We need the cross plate that closes the rear of a clamp's body and carries the tail of its guide rod. Datum: table face and centre plane.

Walls 2.66 mm thick stand with inner faces at 6.92. Each has a notch 2.9 mm wide, open at the top, from height 10.5 to 19.7. The rod's axis is at 15. Its tail is the upper part of a 9.47 mm round, with a flat underside at 16.5. It passes through the plate, is spread behind it, and presses down with about 1 kN.

A spring of 12.5 mm outside diameter round the rod pushes on the front face with up to 35 N. A sheet cover slides overhead, its underside at 23.29, and needs support at all times. A slider's stop, 4 mm wide between heights 5 and 8, meets the front face at full travel.

One per clamp, 100,000 a year, in oily air with chips.

Nothing here needs a hard surface. The rod's tail rests on a seat about 9 mm wide, so 1,000 / (9 × 2.66) gives 42 MPa. Plain S355 strip of 2.66 mm is enough. It is stamped and nickel plated, and its ears stake easily.

The seat is at height 16.5. Above it two horns lean inward to a gap of 5.6 mm and hook over the tail, so the rod can neither turn nor lift. The horns rise to 23.24 mm and carry the cover with 0.05 mm of play.

Below and beside the seat the plate is solid from height 4 up, which gives the spring its bearing and the slider's stop a full face. The ears fill the wall notches and spread to 3.5 mm thick outside, where they stand 2 mm proud.

The model, in OpenSCAD:

```openscad
// Rear plate.

$fn = 96;

SHEET = 2.66;
SIDE_PLAY = 0.15;
WALL_Y = 8.25;
WALL_TOP = 19.7;
NOTCH_W = 2.9;
NOTCH_Z = 10.5;
EAR_L = 2;
EAR_T = 3.5;
PLATE_BOTTOM = 4;
ROD_Z = 15;
TONGUE_Z = 1.5;
COVER_T = 1.21;
COVER_TOP = 9.5;

// The corners of a symmetric outline from those on its positive side.
function both_sides(half) =
    concat(half, [for (i = [len(half) - 1 : -1 : 0]) [-half[i][0], half[i][1], half[i][2]]]);

HORN_TOP = ROD_Z + COVER_TOP - COVER_T - 0.05;
WALL_IN = WALL_Y - SHEET / 2;
WALL_OUT = WALL_Y + SHEET / 2;

// ear: how far the ears stand out of the walls; crown: the corners between them.
function plate_outline(ear, crown) =
    let (half = WALL_IN - SIDE_PLAY, tip = WALL_OUT + ear)
    both_sides(concat(
        [[half, PLATE_BOTTOM, 1.2], [half, NOTCH_Z, 0], [tip, NOTCH_Z, 1.2], [tip, WALL_TOP, 2]],
        crown
    ));

REAR_CROWN = [
    [5.8, WALL_TOP, 0.4],
    [5.8, HORN_TOP, 1.6],
    [2.8, HORN_TOP, 0.8],
    [2.8, 19.4, 0.8],
    [4.9, ROD_Z + TONGUE_Z, 0.2]
];

function xy(c) = [c[0], c[1]];
function unit(v) = v / norm(v);

// The arc of radius r that rounds corner p between its neighbours a and b.
function arc(a, p, b, r) =
    let (
        u = unit(a - p),
        v = unit(b - p),
        angle = acos(u * v),
        centre = p + unit(u + v) * r / sin(angle / 2),
        from = p + u * r / tan(angle / 2) - centre,
        start = atan2(from[1], from[0]),
        sweep = sign(cross(-u, v)) * (180 - angle),
        steps = ceil($fn * abs(sweep) / 360)
    )
    [for (i = [0 : steps]) centre + r * [cos(start + sweep * i / steps), sin(start + sweep * i / steps)]];

// A face from corners [x, y, radius].
module outline(corners) {
    n = len(corners);
    polygon([
        for (i = [0 : n - 1])
            let (p = xy(corners[i]), r = corners[i][2])
            each r > 0
                ? arc(xy(corners[(i + n - 1) % n]), p, xy(corners[(i + 1) % n]), r)
                : [p]
    ]);
}

module face() {
    outline(plate_outline(EAR_L, REAR_CROWN));
}

rotate([90, 0, 90])
union() {
    linear_extrude(SHEET, center = true)
        face();
    for (step = [[WALL_IN, NOTCH_W], [WALL_OUT, EAR_T]])
        linear_extrude(step[1], center = true)
            difference() {
                face();
                square([2 * step[0], 100], center = true);
            }
}
```
